- Keeps an aluminium piston from touching its aluminium barrel.
- Barrel: bore 40 H8, greased, with two keyways 8 mm wide along it.
- Piston: 39 mm across, grooved for this part over a length of 6 mm, down to 36.8 mm across.
- Underneath lies a magnet ring, 36.5 mm outside, which this part also has to keep in.
- It must go on over the 39 mm body, by hand.
- Load: the weight of piston and rod, about 5 N. Outside guides take all other side load.
- Strokes of 100 mm at up to 250 mm/s.
- Yearly need: 1,000.

The load is tiny, 5 N on a projected 39.8 x 5.9 mm, so the choice turns on sliding and fitting. Acetal slides on greased aluminium without scoring it. The band is turned and parted from acetal tube.

Outside it measures 39.8 mm. That leaves 0.1 mm a side in the bore, and the band stands 0.4 mm proud of the piston, so the metal stays clear. A wall of 1.5 mm brings its bore to 36.8 mm, just over the magnet ring, which it keeps in its groove.

A closed ring could not pass the piston's body. The band is slit with a 2 mm gap, and the thin wall springs open over 39 mm and closes in its groove. It is 5.9 mm wide, so it can seat freely in 6 mm. The outer edges are broken by 0.4 mm, so they do not catch when the piston enters the barrel.

CAD program (CadQuery, mm):

```python
"""Wear band."""

import cadquery as cq

EDGE = 0.4  # broken edges
BAND_D, BAND_T, BAND_W, BAND_GAP = 39.8, 1.5, 6, 2
BAND_BORE = BAND_D - 2 * BAND_T
SIDE_PLAY = 0.1

result = (
    cq.Workplane("XY")
    .circle(BAND_D / 2)
    .extrude(BAND_W - SIDE_PLAY)
    .faces("<Z or >Z")
    .edges()
    .chamfer(EDGE)
    .cut(cq.Workplane("XY").circle(BAND_BORE / 2).extrude(BAND_W))
    .cut(cq.Workplane("XY").box(BAND_D, BAND_GAP, BAND_W, centered=(False, True, False)))
)
```
